- Keeps live solder joints and motor leads off the metal floor of a servo's cover.
- Datum: centre of that floor, z = 0.
- Floor: a round-ended well, 35.2 × 17.8.
- The motor's end, 15 across at x = −9.8, is 0.3 above the floor.
- The board's underside is 2.5 above it, with soldered parts hanging down.
- A heat pad, 7 × 7 with 1 mm corners at x = 4.8, must touch the bare floor.
- 8.4 V at most, up to 85 °C, no mechanical load.
- 10,000 a year.

The gap under the motor decides the thickness: 0.1 mm of polyester film leaves 0.2 mm free there. It is ample for 8.4 V and stands the warmth. Tape or a coating would have to be applied with care in a deep well, while a loose sheet just drops in and is trapped by what lies above.

Die cutting gives the outline in one stroke. The sheet is 34.8 × 17.4 mm, 0.2 mm short of the well at its sides and ends, so it lies flat without buckling. The window is 7.4 mm square, which gives the pad 0.2 mm on each side. The pad then keeps the sheet from shifting, and no film lies in the heat's path.

The part in build123d (millimetres):

```python
"""Insulator."""

from build123d import *

ROOM_W = 17.8
WELL_L = 35.2  # length of the well in the cover's floor; ROOM_W is its width
PAD_X = 4.8
PAD_L = 7
PAD_W = 7
PAD_R = 1
INSULATOR_T, INSULATOR_PLAY = 0.1, 0.2

with BuildPart() as sheet:  # with a window for the thermal pad
    with BuildSketch():
        RectangleRounded(WELL_L - 2 * INSULATOR_PLAY, ROOM_W - 2 * INSULATOR_PLAY, ROOM_W / 2 - 2 * INSULATOR_PLAY)
        with Locations((PAD_X, 0)):
            RectangleRounded(PAD_L + 2 * INSULATOR_PLAY, PAD_W + 2 * INSULATOR_PLAY, PAD_R, mode=Mode.SUBTRACT)
    extrude(amount=INSULATOR_T)

result = sheet.part
```
